Design the support that carries a bought toggle clamp out from a steel foot plate.
- Datum: the middle of the foot's face, 90 mm wide and 60 mm high, with M8 screw heads 34 mm to either side. The support is joined to it for good.
- The clamp's flat side has M6 threads 77 and 107 mm out, each at 10 and 40 mm up, and 5 mm dowel holes at 77 and 107 mm out, 25 mm up.
- The clamp's shaft is 103 mm out and 90 mm up. Its arm has a 34 mm boss that overhangs the clamp's side by 6 mm.
- Load: up to 830 N away from the foot, 60 mm up and 59 mm beyond the clamp's side face.
- A clamp must go back in the same place after a change.
- Body shop, indoors. Twelve a year.

A single upright plate between the foot's screws leaves both pairs free for the key. I laser-cut it from 10 mm S235 and weld its 50 mm root to the foot.

Welding would shift the clamp, so the four 6.6 mm screw holes are drilled and the two 5 mm dowel holes reamed afterwards. The dowels then bring a new clamp back to the same place.

The outline rises from the root to the clamp's flat side. Its top stops at 52 mm, because the arm's boss comes down to 73 mm in the same plane; that leaves 21 mm.

The load sits 64 mm to the side of the plate's middle, so it bends the plate flat: 53 N·m. At the root that is 64 MPa, and the load's pull and height add 14 MPa. Across the inner row of holes, where 38 mm of height is left, it is 85 MPa, and there the clamp's body helps. Free corners have a 5 mm radius.

The model, in FreeCAD:

```python
"""Clamp blade. X points out from the foot's face and Y up; the middle of that face is (0, 0, BLADE / 2). CLAMP_PIVOT is measured from STAND behind the face."""

import FreeCAD as App
import Part
from FreeCAD import Vector

CLEAR = {3: 3.4, 4: 4.5, 5: 5.5, 6: 6.6, 8: 9, 10: 11, 12: 13.5}
PAD = 12
FOOT = 10
STAND = PAD + FOOT
BLADE = 10
CLAMP_SCREWS = [(y, z) for y in (-4, 26) for z in (-50, -80)]
CLAMP_DOWELS, CLAMP_DOWEL = [(-4, -65), (26, -65)], 5
CLAMP_PIVOT = (125, 90)
CLAMP_BLADE = [(0, -25), (45, -25), (70, -4), (119, -4), (119, 52), (60, 52), (25, 25), (0, 25)]


def plate(points, thickness, radius=0):
    """A plate with a closed outline; its corners are rounded, but for those on x = 0, which meet another piece."""
    outline = Part.makePolygon([Vector(x, y, 0) for x, y in points + points[:1]])
    solid = Part.Face(outline).extrude(Vector(0, 0, thickness))
    if radius:
        corners = [
            e for e in solid.Edges
            if abs(e.CenterOfMass.z - thickness / 2) < 0.01 and abs(e.CenterOfMass.x) > 0.01
        ]
        solid = solid.makeFillet(radius, corners)
    return solid


def through(diameter, thickness, points):
    return [Part.makeCylinder(diameter / 2, thickness, Vector(x, y, 0)) for x, y in points]


def on_blade(points, pivot):
    """Where points on the clamp's side lie on its blade."""
    return [(pivot[0] - STAND - y, pivot[1] + z) for y, z in points]


points = CLAMP_BLADE
pivot = CLAMP_PIVOT

part = plate(points, BLADE, 5)
part = part.cut(through(CLEAR[6], BLADE, on_blade(CLAMP_SCREWS, pivot)))
part = part.cut(through(CLAMP_DOWEL, BLADE, on_blade(CLAMP_DOWELS, pivot)))

result = part
Part.show(result)
```
